- Stops a switch handle from being turned ON while the box's door is open. The shut door must hold it clear.
- Datum: its 6 mm pivot pin on the end wall.
- Handle's hub: centre 46 mm toward the back and 2.5 mm lower. Its 3 mm drive arm, in the pawl's plane, has a cam of 30 mm radius that steps down to 24 mm.
- At 32° of handle travel the step's radial face points from the hub toward the door, 46° below level. The pawl must meet it there.
- Door's inner face when shut: 19.5 mm in front of the pivot. An opening in it ends 1 mm below pivot height.
- A spring of 1.6 mm wire hooks in 15 mm behind and 20 mm below the pivot, door shut, and turns the pawl toward the hub.
- Force: 150 N on the handle's longer arm, at 104.5 mm, met at 27 mm: 581 N.
- Yearly 3,000, indoors.

With the door open, a nose must stand square in front of the cam's step. I make the pawl a flat lever of 3 mm S355, the same thickness as the drive arm it blocks, laser cut and zinc plated.

The nose is 35 mm long and 8 mm wide. When it is in, it lies along a tangent to the 30 mm cam, so its end meets the step's radial face over the full 6 mm. The push then runs down the nose, which is weakest across the spring's hole: 581 / ((8 - 2.2) x 3) = 33 MPa on average, little for S355. It passes about 3 mm to the hub's side of the pivot, so pulling harder turns the pawl further in, not out.

The tail rises 32 mm above the pivot. There it meets plain door above the opening, and has the leverage to be turned. Shutting the door pushes its rounded end back nearly 8 mm, which swings the nose 15° clear.

The pivot hole is 6.2 mm, and a 2.2 mm hole takes the spring. Pressing the tail by hand defeats the pawl, which testing needs but a determined user could exploit.

The model, in CadQuery:

```python
"""Door pawl. The shut door holds its tail in. With the door open its nose stands in the way of the drive arm's cam."""

from math import asin, atan2, degrees, hypot, sqrt
import cadquery as cq

SHEET = 1.5
PLATE = 3  # the pawl's thickness, the same as the drive arm's
PLAY = 0.2
DEPTH = 152
MOUTH = DEPTH - SHEET
PIN_D = 6
PIN_HOLE = PIN_D + PLAY
WIRE_HOLE = 2.2
HASP = (-131, 132.5)
HASP_TIP = (-9, -20)
PAWL_SWING = 15
CAM_R = 30
CAM_STEP = 6
HAIRPIN_W = 24
HUB = (-85, 130)


def heading(way):
    return degrees(atan2(way.y, way.x))


TO_HUB = cq.Vector(*HUB) - cq.Vector(*HASP)
PAWL_L = sqrt(TO_HUB.Length ** 2 - CAM_R ** 2)
PAWL_IN = heading(TO_HUB) - degrees(asin(CAM_R / TO_HUB.Length))
TAIL = cq.Vector(4 - MOUTH - HASP[0], 32)

# hub and nose, with x along the nose
nose = (
    cq.Workplane("XY")
    .transformed(rotate=(0, 0, PAWL_IN - PAWL_SWING))
    .circle(8)
    .extrude(PLATE)
    .polyline([(0, -2), (PAWL_L, -2), (PAWL_L, CAM_STEP), (0, CAM_STEP)])
    .close()
    .extrude(PLATE)
)

tail = (
    cq.Workplane("XY")
    .center(TAIL.x / 2, TAIL.y / 2)
    .slot2D(TAIL.Length + 8, 8, heading(TAIL))
    .extrude(PLATE)
)

# round the corners where nose and tail meet the hub
body = (
    nose.union(tail)
    .edges("|Z")
    .filter(lambda e: hypot(e.Center().x, e.Center().y) < 9)
    .fillet(1.5)
)

holes = (
    cq.Workplane("XY")
    .circle(PIN_HOLE / 2)
    .pushPoints([(HASP_TIP[0] + HAIRPIN_W, HASP_TIP[1])])
    .circle(WIRE_HOLE / 2)
    .extrude(PLATE)
)

result = body.cut(holes)
```
